Two batteries, each 130 mm long, 195 wide, 165 high and 10.2 kg, ride one behind the other under a tracked beach robot. Their lower edges are rounded to 4 mm. Two 40 mm square cross tubes are centred 158 mm ahead of and behind the middle of the pair. Their undersides are 85 mm above the ground and have M6 threaded inserts 38 mm either side of the centreline, with heads 1.5 mm proud. The batteries stand between the tubes and are held down from above by others. They are changed from above, the rear one sliding forward first, while the support stays in place. Allow three times their weight for jolts. Wet, salty sand falls in, and soft sand brushes past below. One support is needed each year.

Ground clearance is short, so the support should hang as little below the tubes as it can. A flat floor bolted straight under them costs only its own 3 mm and the heads of inserts and bolts. It is laser-cut and bent from DC01 and powder-coated.

The floor runs on at each end as a 171 mm wide tongue under the tube, with two 6.6 mm holes. With jolts each end carries 300 N, 21 mm from the bolts to where the sides begin. That is 6,300 N·mm on the 131 × 3 mm that two 20 mm holes leave there, or 32 MPa.

The two long edges turn up to 42 mm. They stiffen the floor between the tubes and stand 197 mm apart, so a 195 mm battery has 1 mm each side. They stop 1 mm short of the tubes. The floor has no raised edge across it, so the rear battery slides forward freely. The batteries cover the four 20 mm holes nearest the middle, which so let out only the water that seeps beneath; with these alone, sand would stay in the 8 mm gap between each battery and its tube. Four more 20 mm holes therefore open into the gaps, centred 134 mm ahead of and behind the middle of the pair and 65 mm either side of the centreline. Sand that banks up between them can be rinsed out when the batteries are changed.

The part in CadQuery (millimetres):

```python
"""Battery tray. Bolted under the cross tubes, where it stays; the rear battery slides forward on it before it is lifted out.
x runs forward from the middle of the pair; the floor's underside lies on z = 0, 80.5 mm above the ground."""

import cadquery as cq

RAIL = 40
AXLE_TUBE_XS = (-220, 96)
BATTERY = (130, 195, 165)
BATTERY_PLAY = 1
TRAY_T = 3
STRAP_Y = 38


def span(pair):
    return pair[1] - pair[0]


t, x, y = TRAY_T, span(AXLE_TUBE_XS) / 2 - RAIL / 2 - 1, BATTERY[1] / 2 + BATTERY_PLAY - TRAY_T
r = t  # inside bend radius

# floor and side flanges
channel = (
    cq.Workplane("YZ")
    .moveTo(0, 0)
    .lineTo(y, 0)
    .tangentArcPoint((t + r, t + r))
    .vLine(36)
    .hLine(-t)
    .vLine(-36)
    .tangentArcPoint((-r, -r))
    .lineTo(0, t)
    .mirrorY()
    .extrude(x, both=True)
)

tray = (
    cq.Workplane("XY")
    .rect(span(AXLE_TUBE_XS) + RAIL - 6, 2 * y - 20)
    .extrude(t)
    .edges("|Z")
    .fillet(5)
    .union(channel)
)

tray = (
    tray.faces("<Z")
    .workplane(origin=(0, 0, 0))
    .rarray(span(AXLE_TUBE_XS), 2 * STRAP_Y, 2, 2)
    .hole(6.6, t + 1)
    .rarray(2 * 65, 2 * 60, 2, 2)
    .hole(20, t + 1)  # drains
    .rarray(2 * 134, 2 * 65, 2, 2)
    .hole(20, t + 1)  # let sand out of the gaps between batteries and tubes
)

result = tray
```
